- Housing of a small guided air cylinder; carries every fixed part and bolts to the machine. 10,000 a year.
- Lengths run from the front face, heights from the base.
- Piston: 10 mm bore, axis 7 high, working between 5.8 and 19.3. Its seal is 10.3 across when free and enters from the rear.
- Front: rod seal 7 × 2, then a bronze sleeve 8 × 3 ending at 5.8.
- Rear: 10.45 cap with 9 × 1 O-ring from 19.3 to 22, then an 11 × 1 DIN 472 circlip.
- Two bronze guide bushes 8 × 10, 11.5 each side of the axis; their rods reach 12.2.
- Machine: two M4 screws 23 apart, from the top or from the rear at height 12.
- Two M3 fittings on top, 3 mm studs; two 4 mm round switches alongside the piston.
- 12 bar proof; 430 N rearward on the circlip; -10 to +60 °C.
- Room: 38 wide, 20 high, 29 long.

Two undercut switch slots run the full length, so I extrude the section in 6063-T6 with the slots in it, then saw, mill, bore, hone and anodise. The section is 33 × 17 mm, which leaves 1 mm beside each bush.

The front wall stays solid with the block. Seal pocket, sleeve seat, bore, cap seat and circlip groove are bored in one chucking, so they share an axis. The cap seat is 10.5 mm, which lets the 10.3 mm piston seal pass before a 15° cone leads it into the bore.

The mounting holes are 15.5 mm back, behind the guide rods. Their counterbores stop at 2.5 mm, 0.5 mm above the rear M4 threads.

The ports sit on the rib between the slots, with 1 mm drillings into the chambers. The rear port is drilled 4.4 mm deep and leaves 0.35 mm over the cap seat. Behind the circlip a 1 mm lip carries 430 N at 12 MPa in shear.

CAD program (build123d, mm):

```python
"""Body. One extruded block: the front wall is part of it, and the bore opens to the rear."""

from math import radians, tan
from build123d import *

BORE = 10
AXIS_Z = 7
GUIDE_PITCH = 23  # guide rods, mounting holes and rear threads
LEAD_ANGLE, STATIC_LEAD_ANGLE, LIP_LEAD_ANGLE = 30, 20, 15  # lead-ins, from the axis: for a bush, an O-ring, a moving seal
M2_5, M3, M4 = 2.5, 3, 4
CORE = {M2_5: 2.05, M3: 2.5, M4: 3.3}
SINK = {M2_5: 2.7, M3: 3.6, M4: 4.4}
BODY_W, BODY_L, BODY_H = 33, 24, 17
BODY_CORNER = 0.4
EDGE = 0.2
SLOT_PITCH, SLOT_D, SLOT_MOUTH, SLOT_Z, SLOT_LIP = 10.3, 4.2, 3.5, 13.7, 0.25  # C-slots for 4 mm round cylinder switches
MOUNT_Y, MOUNT_D = 15.5, 4.3  # for ISO 4762 M4 cap screws
MOUNT_SINK_D, MOUNT_SINK_DEPTH, MOUNT_SINK_R = 8, 2.5, 0.5
REAR_THREAD_Z = 12  # M4 mounting threads, from the rear face into the mounting holes
PORT_YS = (8.5, 19.7)  # M3 air ports: retract, extend
PORT_THREAD, PORT_DEPTH = 3.65, 4.4  # to the tip of a tap with one pitch of lead: 3.15 of full thread, for a 3 mm stud and its gasket
FEED_D, FEED_AHEAD = 1, 0.7  # drillings into the chambers, ahead of each port's axis, where no seal touches them
WIPER_HOLE_D, FRONT_LIP, ROD_SEAL_ROOM = 5.8, 0.7, 2.1  # the rod seal is folded in and picked out through this hole
BORE_END_Y = 17.5  # from here a cone opens out to the cap seat
CAP_SEAT_D, CAP_MOUTH_D = 10.5, 11.2  # the seat clears the 10.3 piston seal, the mouth of its cone the 11 O-ring
CLIP_BORE_D, CLIP_GROOVE_D, CLIP_GROOVE_W, CLIP_LIP = 11, 11.4, 1.1, 1  # DIN 472 groove, with a longer lip for aluminium
GUIDE_CLEAR_D, GUIDE_CLEAR_L, VENT_D = 6.5, 14, 4  # room behind each bush, and its vent to the rear, which passes a 3 mm hexagon key
SEAT_LEAD = 0.3
BUSH_D = 8
BUSH_L = 10
SLEEVE_D = 8
SLEEVE_L = 3
ROD_SEAL_D = 7
GUIDE_XS = (-GUIDE_PITCH / 2, GUIDE_PITCH / 2)
SLEEVE_Y = FRONT_LIP + ROD_SEAL_ROOM
FLOOR_Y = SLEEVE_Y + SLEEVE_L
FLANK_Y = BODY_L - CLIP_LIP  # the groove's loaded flank: air and the rear pad keep cap and circlip against it
CLIP_GROOVE_Y = FLANK_Y - CLIP_GROOVE_W


def across(y, x=0, z=AXIS_Z):
    """A place on an axis of the stroke, its z pointing to the rear."""
    return Location((x, y, z), (-90, 0, 0))


def half_section(*points):
    """Half the section of a round piece or bore, from (diameter, z) corners."""
    with BuildSketch(Plane.XZ) as section:
        Polygon(*[(d / 2, z) for d, z in points], align=None)
    return section.sketch


def cone(small, large, angle):
    """The length of a cone between two diameters, at an angle from its axis."""
    return (large - small) / 2 / tan(radians(angle))


def body_profile():
    """The extruded section, with both sensor slots."""
    with BuildSketch() as profile:
        Rectangle(BODY_W, BODY_H, align=(Align.CENTER, Align.MIN))
        chamfer(profile.vertices(), BODY_CORNER)
        with Locations((-SLOT_PITCH / 2, SLOT_Z), (SLOT_PITCH / 2, SLOT_Z)):
            Circle(SLOT_D / 2, mode=Mode.SUBTRACT)
            Rectangle(SLOT_MOUTH, BODY_H, align=(Align.CENTER, Align.MIN), mode=Mode.SUBTRACT)
        fillet(profile.vertices().group_by(Axis.Y)[-1].sort_by(Axis.X)[1:-1], SLOT_LIP)
    return profile.sketch


sleeve_mouth = SLEEVE_D + 2 * EDGE
with BuildPart() as cylinder_bore:  # from the front: wiper hole, seal pocket, sleeve seat, bore, cap seat, circlip groove
    revolve(half_section(
        (0, 0), (WIPER_HOLE_D + 2 * SEAT_LEAD, 0), (WIPER_HOLE_D, SEAT_LEAD), (WIPER_HOLE_D, FRONT_LIP), (ROD_SEAL_D, FRONT_LIP),
        (ROD_SEAL_D, SLEEVE_Y), (SLEEVE_D, SLEEVE_Y), (SLEEVE_D, FLOOR_Y - cone(SLEEVE_D, sleeve_mouth, LEAD_ANGLE)), (sleeve_mouth, FLOOR_Y),
        (BORE, FLOOR_Y), (BORE, BORE_END_Y), (CAP_SEAT_D, BORE_END_Y + cone(BORE, CAP_SEAT_D, LIP_LEAD_ANGLE)),
        (CAP_SEAT_D, CLIP_GROOVE_Y - cone(CAP_SEAT_D, CAP_MOUTH_D, STATIC_LEAD_ANGLE)), (CAP_MOUTH_D, CLIP_GROOVE_Y),
        (CLIP_GROOVE_D, CLIP_GROOVE_Y), (CLIP_GROOVE_D, FLANK_Y), (CLIP_BORE_D, FLANK_Y),
        (CLIP_BORE_D, BODY_L - SEAT_LEAD), (CLIP_BORE_D + 2 * SEAT_LEAD * tan(radians(LEAD_ANGLE)), BODY_L), (0, BODY_L)), Axis.Z)
with BuildPart() as guide_bore:  # bush seat with its shoulder, room for the rod, vent
    revolve(half_section(
        (0, 0), (BUSH_D + 2 * SEAT_LEAD, 0), (BUSH_D, SEAT_LEAD), (BUSH_D, BUSH_L), (GUIDE_CLEAR_D, BUSH_L),
        (GUIDE_CLEAR_D, GUIDE_CLEAR_L), (VENT_D, GUIDE_CLEAR_L), (VENT_D, BODY_L - EDGE), (VENT_D + 2 * EDGE, BODY_L), (0, BODY_L)), Axis.Z)
sink_z = BODY_H - MOUNT_SINK_DEPTH
with BuildPart() as mounting_hole:
    revolve(half_section(
        (0, 0), (MOUNT_D, 0), (MOUNT_D, sink_z - EDGE), (MOUNT_D + 2 * EDGE, sink_z), (MOUNT_SINK_D, sink_z),
        (MOUNT_SINK_D, BODY_H - EDGE), (MOUNT_SINK_D + 2 * EDGE, BODY_H), (0, BODY_H)), Axis.Z)
    fillet(mounting_hole.edges().filter_by_position(Axis.Z, sink_z, sink_z).sort_by(SortBy.LENGTH)[-1], MOUNT_SINK_R)

with BuildPart() as body:
    extrude(Plane.XZ * body_profile(), amount=BODY_L, dir=(0, 1, 0))
    chamfer(body.faces().filter_by(Axis.Y).edges(), EDGE)
    with Locations(across(0)):
        add(cylinder_bore.part, mode=Mode.SUBTRACT)
    with Locations(*[across(0, x) for x in GUIDE_XS]):
        add(guide_bore.part, mode=Mode.SUBTRACT)
    with Locations(*[(x, MOUNT_Y, 0) for x in GUIDE_XS]):
        add(mounting_hole.part, mode=Mode.SUBTRACT)
    with Locations(*[across(BODY_L, x, REAR_THREAD_Z) for x in GUIDE_XS]):
        CounterSinkHole(M4 / 2, SINK[M4] / 2, BODY_L - MOUNT_Y, 90)
    with Locations(*[(0, y, BODY_H) for y in PORT_YS]):
        CounterSinkHole(M3 / 2, SINK[M3] / 2, PORT_THREAD, 90)
        Hole(CORE[M3] / 2, PORT_DEPTH)
    with Locations(*[(0, y - FEED_AHEAD, BODY_H) for y in PORT_YS]):
        Hole(FEED_D / 2, BODY_H - AXIS_Z)

result = body.part
```
